Cleaners swap the battery of a floor robot through an opening in its right side, and need no tools for it. Please design the door; 1,500 a year.

Datum: the upper face of the robot's steel floor plate, at the middle of the opening. Distances outward count from the robot's centre line. The opening is 178.5 mm wide, its top is 163 mm up with 10 mm corners, and it is open at the bottom. The skin around it is gently curved, stands 248 mm out near the floor plate, leans inward by 5 degrees and ends 6 mm below datum. The door must lie flush with it.

The floor plate is 3 mm thick, powder-coated, and ends 235 mm out. An M5 nut, 8 mm across flats, hangs under it at the middle, 222 mm out. The battery's steel end face is at 208 mm, with a switch at the middle, 125 mm up. Below the plate, a ring fills everything within 215 mm; the next cover down begins 30 mm below datum. Splashes, detergent, daily handling.

The door continues a curved skin, so I mould it in PC-ABS with a 3 mm wall and leave a 0.5 mm seam at the sides and top. The battery's steel case is a ready striker: two 12 × 3 mm magnets hold the top.

They sit on hollow posts that reach in to the case, 110 mm up and 65 mm either side of the middle, clear of the switch. The posts taper for the mould and are hollow from their inner ends. A 16 mm post with a degree of taper and a 10.5 mm bore behind the magnet would have a 3.7 mm wall where it meets the 3 mm skin, and leave a sink mark on the visible face. So the walls are 1.7 mm there: the posts are 14.6 mm outside at the inner end, with half a degree of taper and a 12.1 mm bore in which the magnet sits on three 1 mm ribs.

Magnets alone would let the door slide down. Under each, a tongue 24 mm wide rests on the floor plate and reaches in to 224 mm, 11 mm past its edge. At 2.5 mm thick where they meet the skin, the tongues would leave sink marks too, so they are 1.7 mm there and 1.2 mm at the tip. The door's bottom flange passes just beneath the plate, so the foot straddles it and is located in height. With 0.1 mm of powder on each face and 0.2 mm of rolling tolerance the plate can reach 3.4 mm. A flange as thick as the wall would leave a slot of only 3.24 mm at the plate's edge, and the door would jam; so the flange is 2.6 mm thick, and the slot 3.64 mm. A 14 mm notch in the flange clears the nut. The door pulls straight out, but its flush face and a flange that ends 1 mm from the ring would give the fingers no hold. So a lip 100 mm wide hangs 6 mm down from the flange's outer edge, which leaves 18 mm under it for the fingers. Behind the lip, the flange's underside rises toward the ring, so that the mould can open. The flange is 1.6 mm thick there at the lip and 1 mm at the ring, so that it leaves no sink mark either.

The part in build123d (millimetres):

```python
"""Battery door, in the robot's axes: X forward, Y = 0 on the centre line with outward as -Y, Z up from the ground. The brief's datum lies at X = 20, Z = 220."""

import math
from functools import cache
from build123d import *

X, Y, Z = Vector(1, 0, 0), Vector(0, 1, 0), Vector(0, 0, 1)
FAR = 400  # reaches past the whole robot
WALL, SEAM, DRAFT = 3, 0.5, math.tan(math.radians(1))
MID_X, RING_ANGLES = 15, (0, 13, 25, 34, 41, 47, 54, 64, 77, 90, 104, 118, 130, 140, 152, 166, 180)
FOOT, RIM, FULL = (222, -225, 272, 248), (635, -200, 205, 212), (3.7, 3.6, 3.6, 3.7)
SHELL_Z, FLANGE_DRAFT = 213.9, math.tan(math.radians(0.6))
REAR_SEAM = 110
FRONT_SEAM = 98
BAND_Z = 536
BAND_SLOPE = 0.2
BAND_SEAT = 0.5
DOOR_X, DOOR_TOP = (-69, 109), 383
DOOR_MAGNETS, DOOR_TONGUE = [(-45, 330), (85, 330)], (24, -224)  # under each magnet a tongue rests on the floor plate: width, y of its tip
DOOR_LIP = (100, 2.2, 6, -242.3)  # for the fingers, under the flange: width, thickness, drop, y of its middle
FLANGE_T = 2.6  # leaves room for the floor plate, which reaches 3.4 with powder and tolerance
SONAR_X = (-191, 224)
SONAR_Z = 249
SONAR_POCKET = (52, 26)
SONAR_DEPTH = 4
SHELL_SCREWS = [(-100, 225), (150, 225)]
CROWN_Z = 653
WAIST_X = (-190, 215)
WAIST_Y = 215
WAIST_R = 80
SHEET = 3
BASE_Z = 178
FLOOR_Z = 220
BATTERY_Y = -208
BATTERY_SCREW = (20, -222)


def outline(points):
    """A closed outline through corners (x, y) or (x, y, radius)."""
    corners, arcs = [Vector(p[0], p[1]) for p in points], []
    for k, c in enumerate(corners):
        a, b = (corners[k - 1] - c).normalized(), (corners[(k + 1) % len(corners)] - c).normalized()
        r, half = (*points[k], 0)[2], math.acos(max(a.dot(b), -1)) / 2
        arcs.append((c + a * (r / math.tan(half)), c + (a + b).normalized() * (r / math.sin(half) - r), c + b * (r / math.tan(half))) if r else (c,))
    edges = []
    for before, arc in zip(arcs[-1:] + arcs, arcs):
        if (arc[0] - before[-1]).length > 1e-6:
            edges.append(Edge.make_line(before[-1], arc[0]))
        if len(arc) > 1:
            edges.append(Edge.make_three_point_arc(*arc))
    return Wire(edges)


def oblong(w, h, r, at=(0, 0)):
    return outline([(at[0] + sx * w / 2, at[1] + sy * h / 2, r) for sx, sy in ((-1, -1), (1, -1), (1, 1), (-1, 1))])


def offset_corners(points, by):
    """The corners of an open line moved to its left by that much; radii follow."""
    p = [Vector(q[0], q[1]) for q in points]
    left = [Z.cross((b - a).normalized()) for a, b in zip(p, p[1:])]
    out = []
    for q, given, a, b in zip(p, points, left[:1] + left, left + left[-1:]):
        moved, r = q + (a + b) * (by / (1 + a.dot(b))), (*given, 0)[2]
        out.append((moved.X, moved.Y, r and r - math.copysign(1, a.cross(b).Z) * by))
    return out


def grown(points, by):
    """An anticlockwise outline's corners, moved outward."""
    return offset_corners([points[-1], *points, points[0]], -by)[1:-1]


def slab(x=(-FAR, FAR), y=(-FAR, FAR), z=(0, 2 * FAR)):
    return Solid.make_box(abs(x[1] - x[0]), abs(y[1] - y[0]), abs(z[1] - z[0]), Plane((min(x), min(y), min(z))))


def rod(at, way, d, length, draft=0.0):
    """A round body from a point; with draft it grows as it goes."""
    plane = Plane(at, z_dir=way)
    return Solid.make_cone(d / 2, d / 2 + draft * length, length, plane) if draft else Solid.make_cylinder(d / 2, length, plane)


def through(*wires):
    return Solid.make_loft(wires, ruled=True)


def prism(wire, way):
    return Solid.extrude(Face(wire), way)


def at_y(y):
    """The plane across Y, with X and Z as its axes."""
    return Plane.XZ.offset(-y)


def at_z(z):
    return Plane.XY.offset(z)


def beyond(plane):
    """All that lies on the side to which a plane looks."""
    return Solid.make_box(4 * FAR, 4 * FAR, 2 * FAR, Plane(plane.from_local_coords((-2 * FAR, -2 * FAR)), plane.x_dir, plane.z_dir))


def polar(r, angle, at=(0, 0)):
    return at[0] + r * math.cos(math.radians(angle)), at[1] + r * math.sin(math.radians(angle))


def row_at(z, low=FOOT, high=RIM):
    """Rear, front and half width at that height."""
    return [a + (b - a) * (z - low[0]) / (high[0] - low[0]) for a, b in zip(low[1:], high[1:])]


def superellipse(angle, n):
    c, s = polar(1, angle)
    r = (abs(c) ** n + abs(s) ** n) ** (-1 / n)
    return r * c, r * s


def ring(z, row, i=0.0, full=FULL):
    """The plan of the robot at one height."""
    rear, front, half = row
    edges, rate = [], math.radians(half - i)
    for side, (ahead, behind) in ((1, full[:2]), (-1, full[:1:-1])):
        points = [superellipse(a, ahead if a < 90 else behind) for a in RING_ANGLES]
        points = [Vector(MID_X + u * ((front - MID_X if u > 0 else MID_X - rear) - i), side * v * (half - i), z) for u, v in points]
        edges.append(Edge.make_spline(points, [Y * side * rate, Y * -side * rate], parameters=list(RING_ANGLES), scale=False))
    return Wire(edges)


@cache
def hull(i):
    """The tapered shell, with the chamfer at its foot."""
    return through(ring(FOOT[0] - 14, FOOT[1:], i + 7), ring(FOOT[0], FOOT[1:], i), ring(CROWN_Z + 10, row_at(CROWN_Z + 10), i))


def band_plane(up=0.0):
    return Plane((0, 0, BAND_Z + up), X - Z * BAND_SLOPE, Z + X * BAND_SLOPE)


def footed(body, i, out, reach):
    """The body above its bottom flange, which has draft along the way out of the mould."""
    return body & beyond(Plane(out * reach + Z * (SHELL_Z + i), out.cross(Z), Z - out * FLANGE_DRAFT))


def waist(i):
    return oblong(WAIST_X[1] - WAIST_X[0] - 2 * i, 2 * (WAIST_Y - i), WAIST_R - i, (sum(WAIST_X) / 2, 0))


def waist_room(gap):
    return prism(at_z(BASE_Z - 10) * waist(-gap), Z * (FLOOR_Z - BASE_Z + 10))


def past_seams():
    """All that lies left of the right shell's seams."""
    return prism(outline([(-FAR, -REAR_SEAM), (0, -REAR_SEAM), (0, -FRONT_SEAM), (FAR, -FRONT_SEAM), (FAR, FAR), (-FAR, FAR)]), Z * 2 * FAR)


def on_side(x, z):
    """The point of the shell's right side, and the way that it looks there in plan."""
    rear, front, half = row_at(z)
    a, n = (front - MID_X, FULL[0]) if x > MID_X else (MID_X - rear, FULL[1])
    u = abs(x - MID_X) / a
    v = (1 - u ** n) ** (1 / n)
    return Vector(x, -v * half, z), Vector(math.copysign(u ** (n - 1) / a, x - MID_X), -v ** (n - 1) / half).normalized()


def sonar_plane(x, depth=0.0, side=-1):
    """The floor of a sonar's pocket, or that much behind it."""
    at, out = on_side(x, SONAR_Z)
    at, out = Vector(at.X, -side * at.Y, at.Z), Vector(out.X, -side * out.Y)
    return Plane(at - out * (SONAR_DEPTH + depth), Z.cross(out), out)


@cache
def side_body(i):
    """The right side of the shell, with its two sonar pockets."""
    body = footed(hull(i), min(i, FLANGE_T), -Y, FOOT[3])
    for x in SONAR_X:
        plane, (w, h) = sonar_plane(x, i), SONAR_POCKET
        body -= through(*(Pos(0, -out) * (plane * oblong(w + 2 * i + out / 12, h + 2 * i + out / 12, h / 2 - 1 + i)) for out in (0, 30)))
    return body


def door_room(gap):
    corners = [(DOOR_X[0], 0), (DOOR_X[1], 0), (DOOR_X[1], DOOR_TOP, 10), (DOOR_X[0], DOOR_TOP, 10)]
    return prism(at_y(-WAIST_Y + 10) * outline(grown(corners, gap)), -Y * 60)


@cache
def side_skin():
    with BuildPart() as skin:
        add(side_body(0))
        add(side_body(WALL), mode=Mode.SUBTRACT)
        add(past_seams(), mode=Mode.SUBTRACT)
        add(beyond(band_plane(BAND_SEAT)), mode=Mode.SUBTRACT)
        for x, y in SHELL_SCREWS:  # level pads that bear on the floor plate
            add(slab((x - 8, x + 8), (-y - 10, -WAIST_Y + 10), (SHELL_Z + 1, FLOOR_Z - SHEET)))
        add(waist_room(1), mode=Mode.SUBTRACT)
    return skin.part


def magnet_post(at, way, body):
    """A hollow post from a magnet's face to the middle of a cover's wall, thin against sink marks; a 12 x 3 magnet sits in its mouth on three ribs."""
    rib = through(*(at_z(z) * oblong(3 + d, 0.8 + d, 0, (5.5, 0)) for z, d in ((3, 0), (41, 0.65))))
    ribs = [Plane(at, z_dir=way).location * Rot(0, 0, angle) * rib for angle in (90, 210, 330)]
    return (rod(at, way, 14.6, 40, DRAFT / 2) & body(WALL / 2)) - (rod(at, way, 12.15, 40, -DRAFT / 2).cut(*ribs) & body(WALL - 0.3))


def door_notch():
    """Passes the battery screw's nut."""
    x, y = BATTERY_SCREW
    return prism(outline([(x - 7, y - 7), (x + 7, y - 7), (x + 7.5, y + 20), (x - 7.5, y + 20)]), Z * FLOOR_Z)


def lip_room():
    """Behind the finger lip: its roof rises and its ends part toward the ring, so that the mould can open."""
    x, half, y = sum(DOOR_X) / 2, DOOR_LIP[0] / 2, DOOR_LIP[3]
    room = prism(outline([(x - half + 0.5, y), (x + half - 0.5, y), (x + half + 2, 1 - WAIST_Y), (x - half - 2, 1 - WAIST_Y)]), Z * FLOOR_Z)
    return room - beyond(Plane((0, y, SHELL_Z + 0.95), X, Z - Y * FLANGE_DRAFT))


def finger_lip():
    """Hangs from the flange's outer edge, with rounded edges; its top is buried in the flange."""
    w, t, drop, y = DOOR_LIP
    return prism(Plane.YZ.offset(sum(DOOR_X) / 2 - w / 2) * oblong(t, drop + 2, 0.8, (y, SHELL_Z + 1 - drop / 2)), X * w)


with BuildPart() as door:
    add(side_skin())
    add(door_room(-SEAM / 2), mode=Mode.INTERSECT)
    add(door_notch(), mode=Mode.SUBTRACT)
    add(lip_room(), mode=Mode.SUBTRACT)
    add(finger_lip())
    for x, z in DOOR_MAGNETS:
        add(magnet_post((x, BATTERY_Y, z), -Y, side_body))
        add(through(*(at_y(y) * oblong(DOOR_TONGUE[0] + d, 1.2 + d, 0.5, (x, FLOOR_Z + 0.73)) for y, d in ((DOOR_TONGUE[1], 0), (-FOOT[3] - 2, 0.6)))) & side_body(WALL / 2))

result = door.part
```
